- Outer conductor and support of a 2.45 GHz dipole feed; must also balance the dipole.
- Datum: the mounting face on a 1 mm reflector; z away from it, dipole along y, in mm.
- Reflector and a 1.59 mm plate behind it have 12.2 centre holes. Four 4-40 screws come through at (±9.13, ±9.13) and reach z 4.5.
- Inner conductor: 5 across, in air; the line should be about 35 ohm. Its lug, curved to radius 4.5, is drawn against the -y wall.
- Dipole arms at z 30.6, hexagons 5 across flats, shoulders 8.4 from the axis. The -y arm's M3 stud passes freely to the lug; the +y arm's M3 stud, 4 long, is held here.
- An insulator with an M10 x 1 spigot, 9 long, seats at z 44.
- 50 N sideways at z 64.
- One a year.

The post carries current and most of its features are round or threaded, so I turn the post from free-cutting C360 brass and then mill it.

The 9 mm bore fits the lug and gives 60 x ln(9/5) = 35 ohm. The outside is 18 mm. A 32 x 4 mm flange takes the four screw threads. A 12 mm pilot, 2.4 mm long, centres the post in both sheets and ends just short of their 2.59 mm.

Two opposite slots, 3 mm wide, run from z 10 to the end and split the tube into halves, one for each arm. This makes the balun. At the slots' root the side load gives 50 x 54 / 154 = 18 MPa, which brass carries easily.

Spot faces 6 mm across give the arms flat seats. The -y hole is 3.2 mm clear, and the +y hole is tapped M3. The mouth is tapped M10 x 1, 10 mm deep, so the 9 mm spigot cannot bottom.

The part in CadQuery (millimetres):

```python
"""Feed post. Outer conductor, piloted in reflector and baseplate; two slots make its end a balun, and the insulator screws into its mouth."""

import cadquery as cq

CORNERS = [(1, -1), (1, 1), (-1, 1), (-1, -1)]
SCREW_D = 2.845
LEAD_IN = 0.3
WAVELENGTH = 122.4
FEED_FLANGE_D, FEED_FLANGE_T, FEED_D, FEED_BORE, FEED_H, FEED_SLOT, SLOT_ROOT = 32, 4, 18, 9, 44, 3, 10
PILOT_D = 12
PILOT_H = 2.4
DIPOLE_Z = WAVELENGTH / 4
ARM_SEAT = 8.4
ARM_SEAT_D = 6
STUD_D = 3
STUD_HOLE = 3.2
SPIGOT_D = 10
SPIGOT_TAP_DEPTH = 10
N_HOLES = 18.26
FEED_SCREWS = [(sx * N_HOLES / 2, sy * N_HOLES / 2) for sx, sy in CORNERS]


def arm_at(side, out):
    """On the dipole's axis, looking outward; the driven side is -1."""
    return cq.Workplane(cq.Plane(origin=(0, side * out, DIPOLE_Z), xDir=(1, 0, 0), normal=(0, side, 0)))


post = (
    cq.Workplane("XY")
    .circle(FEED_FLANGE_D / 2).extrude(FEED_FLANGE_T)
    .union(cq.Workplane("XY").circle(FEED_D / 2).extrude(FEED_H))
    .union(cq.Workplane("XY").circle(PILOT_D / 2).extrude(-PILOT_H))
    .faces("<Z").edges().chamfer(LEAD_IN)
    .copyWorkplane(cq.Workplane("XY", origin=(0, 0, FEED_H)))
    .cboreHole(FEED_BORE, SPIGOT_D, SPIGOT_TAP_DEPTH)
    .copyWorkplane(cq.Workplane("XY", origin=(0, 0, FEED_FLANGE_T)))
    .pushPoints(FEED_SCREWS)
    .hole(SCREW_D)
)
for side, size in ((-1, STUD_HOLE), (1, STUD_D)):
    post = post.copyWorkplane(arm_at(side, FEED_D / 2)).cboreHole(
        size, ARM_SEAT_D, FEED_D / 2 - ARM_SEAT, depth=FEED_D / 2
    )
post = post.cut(
    cq.Workplane("XY", origin=(0, 0, SLOT_ROOT)).rect(2 * FEED_D, FEED_SLOT).extrude(FEED_H)
)

result = post
```
